Show visitors a flat round antenna with a thin feed pin at its centre. Two stand on the front ring of an exhibition satellite, pointing the same way as the telescope. Heights count from the ring's front face.

- The ring is 8 mm thick, with a 4.3 mm through hole 106 mm from the telescope's axis. Its flat face around the hole runs from 95 to 115 mm from that axis.
- The telescope's rim, 191.4 mm across, stands up to 22 mm high beside it. The antenna must not touch the rim, though it may reach over it.
- The antenna is within reach of visitors. It must survive dusting and a light knock.
- Twelve are needed a year, in a pale painted finish.

Every feature is round about one axis, so the antenna is turned from aluminium bar in one chucking. Metal also suits the 3 mm feed pin, which would snap easily in printed resin.

The disc is 35 mm across and 3 mm thick. Centred 106 mm out, it reaches in to 88.5 mm and so lies over the telescope's rim. A 7 mm post lifts its underside to 31 mm, 9 mm above the rim. The feed pin rises 10 mm above the disc and ends in a cap 7 mm across, for an overall height of 44 mm.

A knock at that height levers on the root. The 4 mm peg is therefore 7.5 mm long, nearly the full thickness of the ring but 0.5 mm short of its far face. A foot 10 mm across and 2 mm thick bears on the ring around it. The hole's 0.3 mm of play takes adhesive and paint.

The model, in build123d:

```python
"""Disc antenna."""

from build123d import *

PEG_D = 4
ANTENNA_PEG_L = 7.5
DISC_POST_D, DISC_AT, DISC_D, DISC_T, DISC_PIN_D, DISC_PIN_L = 7, 31, 35, 3, 3, 10
DISC_FOOT_D, DISC_FOOT_T = 10, 2
EDGE = 0.3
ON_FLOOR = (Align.CENTER, Align.CENTER, Align.MIN)
HANGING = (Align.CENTER, Align.CENTER, Align.MAX)


def turned(*profile):
    """A piece turned about z from its (radius, z) corners."""
    with BuildPart() as piece:
        with BuildSketch(Plane.XZ):
            Polygon(*profile, align=None)
        revolve(axis=Axis.Z)
    return piece.part


def peg(diameter, length):
    """Corners of a chamfered peg under z = 0, from the axis outward."""
    return [(0, -length), (diameter / 2 - EDGE, -length), (diameter / 2, EDGE - length), (diameter / 2, 0)]


with BuildPart() as antenna:
    add(turned(*peg(PEG_D, ANTENNA_PEG_L), (DISC_POST_D / 2, 0), (DISC_POST_D / 2, DISC_AT), (0, DISC_AT)))
    Cylinder(DISC_FOOT_D / 2, DISC_FOOT_T, align=ON_FLOOR)
    with Locations((0, 0, DISC_AT)):
        Cylinder(DISC_D / 2, DISC_T, align=ON_FLOOR)
        Cylinder(DISC_PIN_D / 2, DISC_T + DISC_PIN_L, align=ON_FLOOR)
    with Locations((0, 0, DISC_AT + DISC_T + DISC_PIN_L)):
        Cylinder(DISC_POST_D / 2, DISC_T / 2, align=HANGING)

result = antenna.part
```
